A soft arm's mount ends in a hollow spigot above its test box. A carrier arm must be able to hold the mount there, and this part connects the two.

Heights are from the shoulder at the spigot's foot:
- Spigot: 25.94 mm across and 27 mm long, aluminium. The shoulder is 31 mm across.
- Carrier: two parallel, level pins of 5 mm, 47 mm apart, one each side of the axis, 12 mm up.
- Four 2 mm tubes leave through the spigot's 20 mm bore and must stay free.

The part carries the arm, its mount and a mock organ, 6 N in all. It has to come off with a hand tool, because the nut that releases the arm lifts off over the spigot. It may be set at any angle round the axis. Ten a year.

The part has to slide over a round spigot, lock at any angle and offer two cross-holes. I make it a sleeve with two ears, turned from 6061-T6 bar and then milled to leave the ears standing.

The sleeve is 36 mm across with a 26 mm bore, so it has 0.06 mm of play on the spigot and a 5 mm wall. Four M5 set screws, 17 mm up, lock it. They are 5 mm long, so they end flush with the outside, and they sit at 45 degrees to the ears, where a key reaches them. The sleeve is 36 mm high and guides the tubes 9 mm past the spigot's end.

The ears reach 58 mm overall and are 10 mm thick and 22 high. Their 5.5 mm holes give the pins half a millimetre of play and leave 2.75 mm of metal outside, plenty for 3 N a side. Fillets of 3.5 mm join ears and sleeve.

The model, in CadQuery:

```python
"""Upper support. Sleeve with two ears."""

import cadquery as cq

spigot_d = 26
lead_in = 0.5
sleeve_d, sleeve_h = 36, 36
ear_d, ear_h, ear_w, ear_round, ear_root = 58, 22, 10, 10, 3.5
ear_hole_d, ear_hole_x, ear_hole_z = 5.5, 23.5, 12
set_screw_d, set_screw_z, set_screws = 5, 17, 4

outline = (
    cq.Workplane("XY")
    .circle(sleeve_d / 2)
    .extrude(sleeve_h)
    .union(cq.Workplane("XY").rect(ear_d + 2 * ear_w, ear_w).extrude(sleeve_h))
    .edges("|Z")
    .filter(lambda e: abs(e.Center().x) < sleeve_d / 2)
    .fillet(ear_root)
)

r = ear_d / 2
profile = (
    cq.Workplane("XZ")
    .lineTo(r, 0)
    .lineTo(r, ear_h - ear_round)
    .tangentArcPoint((r - ear_round, ear_h), relative=False)
    .lineTo(sleeve_d / 2, ear_h)
    .lineTo(sleeve_d / 2, sleeve_h - lead_in)
    .lineTo(sleeve_d / 2 - lead_in, sleeve_h)
    .lineTo(0, sleeve_h)
    .close()
)

support = (
    profile.revolve(360, (0, 0, 0), (0, 1, 0))
    .intersect(outline)
    .faces(">Z")
    .workplane(origin=(0, 0, 0))
    .hole(spigot_d)
    .edges("%CIRCLE")
    .filter(lambda e: abs(e.radius() - spigot_d / 2) < 0.01)
    .chamfer(lead_in)
)

ear_holes = (
    cq.Workplane("XZ")
    .pushPoints([(-ear_hole_x, ear_hole_z), (ear_hole_x, ear_hole_z)])
    .circle(ear_hole_d / 2)
    .extrude(ear_w, both=True)
)
support = support.cut(ear_holes)

set_screw_hole = (
    cq.Workplane("YZ", origin=(sleeve_d / 4, 0, set_screw_z))
    .circle(set_screw_d / 2)
    .extrude(sleeve_d / 4)
)
for k in range(set_screws):
    support = support.cut(set_screw_hole.rotate((0, 0, 0), (0, 0, 1), 45 + k * 360 / set_screws))

result = support
```
